Cover for the signal lights that wrap each corner of a factory vehicle. People in the aisle should see an even glow, not single LEDs.

- It lies on a steel skin: a straight side, a corner of 70 mm radius, 4 mm of straight, then an end arc of 725 mm radius about the vehicle's centre. The side face is 415 mm from the centre line.
- The window behind it is 14 mm high with round ends. It runs from 387 mm ahead of the centre, round the corner, to 71 mm from the centre line. A 10 mm steel web crosses it at the corner.
- An LED band sits behind the skin.
- The skin round the window has no screw holes.
- Stand out 5 mm at most.
- The four corners are mirror images of one another.
- Washing and light knocks; 1,200 needed a year.

An opal sheet spreads the light, so I cut the strip from 2 mm acrylic by laser and bend it hot over a form that has the skin's curves. It is about 580 mm long.

With no screws allowed, the strip is bonded. At 20 mm high it laps the window by 3 mm above, below and round the ends, and that lap takes the adhesive. It is narrow, so the bond has to be tested with washing and knocks. The opal face hides the steel web at the corner only while the light is off. Lit, a web left in place shows as a dark bar up to 10 mm wide, because the LEDs are behind it and the sheet lies right on it, so the glow is not even there. The web only carries the window through the rolls that bend the skin, so I ask the skin's designer to have it cut out after rolling and before painting: its full 10 mm of width over the window's 14 mm of height, filed flush so that the strip lies flat. The strip stays as it is, for its lap runs on above and below that place.

The ends are round like the window's. The strip is the same above and below its middle line, so turned over it fits the opposite hand, and one form and one part serve all four corners.

The model, in build123d:

```python
"""Light strip."""

import math
from build123d import *

END_R, HALF_W, CORNER_R = 725, 415, 70
CORNER_FLAT = 4  # the rolls need a straight between corner and end arc
LIGHT_H = 20
LIGHT_X = 384
LIGHT_Y = 68
LIGHT_T = 2
CUT = Mode.SUBTRACT
SIDES = (-1, 1)  # near and far side, or rear and front end


def polar(r, angle):
    return r * math.cos(math.radians(angle)), r * math.sin(math.radians(angle))


def facing(angle, r, z):
    """Looks outward from the vertical axis at that bearing: local z is out, local y is up."""
    return Rot(0, 0, angle + 90) * Pos(0, -r, z) * Rot(90, 0, 0)


def outward(side, x, y, z):
    """Looks out of the near (-1) or far (1) side, y from the middle."""
    return Pos(x, 0, 0) * facing(90 * side, y, z)


END_ANGLE = math.degrees(math.asin((HALF_W - CORNER_R) / math.hypot(END_R - CORNER_R, CORNER_FLAT)) - math.atan(CORNER_FLAT / (END_R - CORNER_R)))


def plan(inset=0.0):
    """The body seen from above, so far inside the skin."""
    way, r = Vector(polar(1, END_ANGLE)), CORNER_R - inset
    arc_end = way * (END_R - inset)
    centre = way * (END_R - CORNER_R) + Vector(-way.Y, way.X) * CORNER_FLAT
    with BuildSketch() as outline:
        with BuildLine():
            for a in SIDES:
                ThreePointArc((a * arc_end.X, -arc_end.Y), (a * (END_R - inset), 0), (a * arc_end.X, arc_end.Y))
                Line((-centre.X, a * (HALF_W - inset)), (centre.X, a * (HALF_W - inset)))
                for b in SIDES:
                    corner = [centre + Vector(polar(r, t)) for t in (END_ANGLE, 45 + END_ANGLE / 2, 90)]
                    Line((a * arc_end.X, b * arc_end.Y), (a * corner[0].X, b * corner[0].Y))
                    ThreePointArc(*[(a * p.X, b * p.Y) for p in corner])
        make_face()
    return outline.sketch


def band(outer, inner, end):
    """The front (1) or rear (-1) half of a strip that follows the skin."""
    with BuildSketch() as strip:
        add(plan(outer))
        add(plan(inner), mode=CUT)
        with Locations((-end * END_R, 0)):
            Rectangle(2 * END_R, 2 * END_R, mode=CUT)
    return strip.sketch


LIGHT_ANGLE = math.degrees(math.asin((LIGHT_Y + LIGHT_H / 2) / END_R))


def light_window(height, web=0):
    """The room that a round-ended strip of this height takes round the front left corner, about z = 0."""
    x = LIGHT_X + LIGHT_H / 2
    with BuildPart() as window:
        with BuildSketch():
            Polygon((x, HALF_W + 20), (x, HALF_W - 40), polar(END_R - 40, LIGHT_ANGLE), polar(END_R + 20, LIGHT_ANGLE), (END_R + 20, HALF_W + 20), align=None)
        extrude(amount=height / 2, both=True)
        with Locations(outward(1, x, HALF_W, 0), facing(LIGHT_ANGLE, END_R, 0)):
            Cylinder(height / 2, 30)
        if web:
            with Locations(facing(END_ANGLE, END_R, 0)), Locations((CORNER_FLAT / 2, 0)):
                Box(web, 2 * height, 20, mode=CUT)
    return window.part


with BuildPart() as strip:
    extrude(band(-LIGHT_T, 0, 1), LIGHT_H, both=True)
    add(light_window(LIGHT_H), mode=Mode.INTERSECT)

result = strip.part
```
